This part carries and turns one propeller of a toy drone. Heights start at the lower bearing's underside.

- Two ball bearings, 2 mm bore, at 0 to 2.5 and 14.6 to 17.1. The shaft must slide into both.
- A DIN 6799 size 1.5 clip, 0.4 mm thick, lies on the lower bearing.
- A gear fills 2.9 to 14.6. It is pushed on from below; its 1.94 mm bore has a flat 0.7 mm from the axis, which ends at 10.1 with its lead-in.
- The housing's opening is 4.3 mm wide, up to 18.0, and must pass over the shaft's upper end.
- A loose collar with a 3.16 mm hexagon hole needs a ledge at 18.4.
- The propeller's 3.16 mm hexagon socket runs from 19.3 to 24.0, where its roof rests on the shaft. An M1.6 screw comes down through it to 21.0.

Peak torque is 10 mN m, lift 0.8 N, speed 7,200 rpm. We build 240,000 a year.

The piece is a thin shank with a thicker, six-sided head, which is the shape of a bolt. At 240,000 a year I cold head it from bolt steel wire. Turning would waste most of a 4 mm bar and still leave the hexagon to mill.

The hexagon is 3 mm across flats and 5.6 mm tall, ending at 24.0 to carry the propeller's roof. Under it a 3.7 mm flange holds the collar at 18.4 and passes the 4.3 mm opening with 0.3 mm all round.

The shank is ground to 1.99 mm h6, so it slides in both bearings. Torque stresses its round part to only 16 x 10 / (π x 1.99³) = 6.5 MPa, so the bearings set its diameter. A flat 0.7 mm from the axis runs from the lower end to 10.5, so the gear can slide on from below. The clip's groove is 1.5 mm across and 0.45 mm wide.

The M1.6 thread is 3.8 mm deep, 0.8 mm beyond the screw's tip, and its drilled hole ends inside the hexagon.

The model, in build123d:

```python
"""Rotor shaft. The lower bearing's underside is at z = 38, so every z here is 38 mm more than the height in the brief."""

from build123d import *

BEARING_BORE = 2
BEARING_W = 2.5
BEARINGS_Z = (38, 52.6)
SHANK_D = 1.99
SHOULDER_Z = 55.25
E_CLIP_T = 0.4
GROOVE_D = 1.5
GROOVE_W = 0.45
E_CLIP_Z = BEARINGS_Z[0] + BEARING_W
HEX_AF, HEX_Z, SHAFT_TOP, FLANGE_D, FLAT_X, FLAT_TOP = 3, 56.4, 62, 3.7, 0.7, 48.5
PROP_SCREW_D = 1.6
PROP_THREAD_L = 3.8
UNDER_TOP = (Align.CENTER, Align.CENTER, Align.MAX)


def turned(points, arc=360):
    """A profile of (radius, height) points, turned about z."""
    return Solid.revolve(Face(Wire.make_polygon([(r, 0, z) for r, z in points])), arc, Axis.Z)


def shaft_profile(stock=0.0):
    """The shaft from its tip to the top of the flange that carries the collar, with stock for grinding on the shank."""
    r, low = SHANK_D / 2 + stock, BEARINGS_Z[0]
    return [(0, low), (r - 0.3 - stock, low), (r, low + 0.3 + stock), (r, SHOULDER_Z), (BEARING_BORE / 2 + 0.35, SHOULDER_Z), (FLANGE_D / 2, SHOULDER_Z + 0.5), (FLANGE_D / 2, HEX_Z)]


with BuildPart() as shaft:
    add(turned([*shaft_profile(), (0, HEX_Z)]))
    with BuildSketch(Plane.XZ):  # groove for the E-clip
        with Locations((GROOVE_D / 2, E_CLIP_Z + E_CLIP_T / 2)):
            Rectangle(1, GROOVE_W, align=(Align.MIN, Align.CENTER))
    revolve(axis=Axis.Z, mode=Mode.SUBTRACT)
    with Locations((FLAT_X, 0, FLAT_TOP)):  # the flat that the gear drives
        Box(1, 3, FLAT_TOP, align=(Align.MIN, Align.CENTER, Align.MAX), mode=Mode.SUBTRACT)
    with BuildSketch(Plane.XY.offset(HEX_Z)):
        RegularPolygon(HEX_AF / 2, 6, major_radius=False)
    extrude(amount=SHAFT_TOP - HEX_Z)
    with Locations((0, 0, SHAFT_TOP)):
        Cylinder(PROP_SCREW_D / 2, PROP_THREAD_L, align=UNDER_TOP, mode=Mode.SUBTRACT)
        Cylinder(0.625, PROP_THREAD_L + 0.8, align=UNDER_TOP, mode=Mode.SUBTRACT)

result = shaft.part
```
